Three of these uprights carry the deck on which a small robot hand turns. Please design one that serves all three places.

Measure from the middle of its lower edge, on the base's top face.
- Base below: 3.5 mm thick, slots 5.8 x 4 mm at x = ±14.25, and 3.4 mm screw holes at x = ±7.
- Deck: 3.5 mm thick, underside 57.5 mm up. Its edge meets the wall's inner face with three tabs: 5.5 mm wide at x = ±14.25 and 5 mm wide at x = 0. It holds M3 threads at x = ±7, 59.25 mm up.
- The hand sweeps round 73 mm up.

A blocked wrist pushes the deck along the wall with 16 N. The walls are in plain view, must come apart with a screwdriver, and may cost no tooling. Quantity: 3,000 a year.

The load is small: 16 N at 57.5 mm is 920 N mm, and a section 43 mm wide and 3.5 mm thick has 1,079 mm³, so about 1 MPa. Laser-cut black acrylic is enough and needs no mould.

The wall is 66 mm high, which leaves 5 mm of sheet above the deck to close the slots, and 7 mm below the hand. Two tabs, 5.5 mm wide with a 0.4 mm lead-in, drop into the base. Three slots take the deck's tabs, with 0.3 mm of play in width and 0.5 mm in height for the sheet's tolerance.

Tapping into the sheet's edge would split it, so each base screw runs into a square M3 nut in a T-slot. The nut bears on (5.5 - 3.2) x 3.5 = 8 mm² of ledge, whose inner corners end in round reliefs. The two deck screws are countersunk, flush with the visible face.

CAD program (build123d, mm):

```python
"""Pedestal wall, lying on its inner face: y runs up the wall, z out to the visible face."""

import math
from functools import cache
from build123d import *

ACRYLIC = 3.5  # black cast sheet
M3_HOLE = 3.4
SLOT_PLAY, SHEET_PLAY, LEAD_IN = 0.3, 0.5, 0.4  # of a tab in its slot; cast sheet varies by a tenth of its thickness
SUNK_HEADS = {2.5: 5, 3: 6}  # DIN 965 heads with their rim, 90 degrees
FOOT_H = 8
BASE_Z = FOOT_H + ACRYLIC
WALL_W, WALL_H, WALL_CORNER = 43, 66, 4
WALL_SCREW_X = 7
WALL_TABS = [(-17, -11.5), (-2.5, 2.5), (11.5, 17)]
DECK_Z = 69  # underside, from the table; BASE_Z is the base's top face
NUT_NECK, NUT_POCKET_W, NUT_POCKET_H, NUT_CHANNEL = 2.5, 5.8, 2.5, 7.5  # T-slot for a square M3 nut
NUT_CHANNEL_W, NUT_RELIEF_R = 3.2, 0.5  # the nut bears on the whole of both ledges, whose inner corners are round


def outline(corners):
    """A face from corners (x, y) or (x, y, radius)."""
    runs = []
    for before, here, after in zip(corners[-1:] + corners[:-1], corners, corners[1:] + corners[:1]):
        p = Vector(*here[:2])
        if len(here) == 2:
            runs.append([p])
            continue
        a, b = ((Vector(*q[:2]) - p).normalized() for q in (before, after))
        half = math.acos(a.dot(b)) / 2
        reach = here[2] / math.tan(half)
        runs.append([p + a * reach, p + (a + b).normalized() * (here[2] / math.sin(half) - here[2]), p + b * reach])
    return closed(runs)


def closed(runs):
    """A face from corner points and three-point arcs, joined by straight lines."""
    with BuildSketch() as sketch:
        with BuildLine():
            for run, following in zip(runs, runs[1:] + runs[:1]):
                if len(run) == 3:
                    ThreePointArc(*run)
                if (run[-1] - following[0]).length > 1e-6:
                    Line(run[-1], following[0])
        make_face()
    face = sketch.sketch.face()
    return face if face.normal_at().Z > 0 else -face


def t_slot(screw, neck, pocket_w, pocket_h, channel, relief=0):
    """Channel and nut pocket, from an edge on y = 0 toward +y; the ledges may run out into round reliefs."""
    side, wall = screw / 2, pocket_w / 2
    corner = [(wall, neck), (wall + relief, neck + relief), (wall, neck + 2 * relief)] if relief else [(wall, neck)]
    half = [[(side, 0)], [(side, neck)], corner, [(wall, neck + pocket_h)], [(side, neck + pocket_h)], [(side, channel)]]
    return closed([[Vector(x, y) for x, y in run] for run in half] + [[Vector(-x, y) for x, y in run[::-1]] for run in half[::-1]])


def tab(start, end, depth=ACRYLIC):
    """A tab through one plate, from an edge on y = 0 toward -y, with a lead-in."""
    return outline([(start, 0), (start, LEAD_IN - depth), (start + LEAD_IN, -depth), (end - LEAD_IN, -depth), (end, LEAD_IN - depth), (end, 0)])


def plate(profile, thickness, holes=()):
    """A flat piece from its profile, with holes (x, y, diameter) or (x, y, diameter, countersink)."""
    with BuildPart() as part:
        extrude(profile, thickness, dir=(0, 0, 1))
        for x, y, d, *countersink in holes:
            with Locations((x, y, thickness)):
                if countersink:
                    CounterSinkHole(d / 2, countersink[0] / 2, counter_sink_angle=90)
                else:
                    Hole(d / 2)
    return part.part


WALL_SCREW_Y = DECK_Z + ACRYLIC / 2 - BASE_Z
WALL_HOLES = [(x, WALL_SCREW_Y, M3_HOLE, SUNK_HEADS[3]) for x in (-WALL_SCREW_X, WALL_SCREW_X)]


@cache
def make_pedestal_wall():
    slot = t_slot(NUT_CHANNEL_W, NUT_NECK, NUT_POCKET_W, NUT_POCKET_H, NUT_CHANNEL, NUT_RELIEF_R)
    with BuildSketch() as profile:
        add(outline([(-WALL_W / 2, 0), (WALL_W / 2, 0), (WALL_W / 2, WALL_H, WALL_CORNER), (-WALL_W / 2, WALL_H, WALL_CORNER)]))
        add([tab(*span) for span in WALL_TABS[::2]])
        for a, b in WALL_TABS:
            with Locations(((a + b) / 2, WALL_SCREW_Y)):
                Rectangle(b - a + SLOT_PLAY, ACRYLIC + SHEET_PLAY, mode=Mode.SUBTRACT)
        with GridLocations(2 * WALL_SCREW_X, 0, 2, 1):
            add(slot, mode=Mode.SUBTRACT)
    return plate(profile.sketch, ACRYLIC, WALL_HOLES)


result = make_pedestal_wall()
```
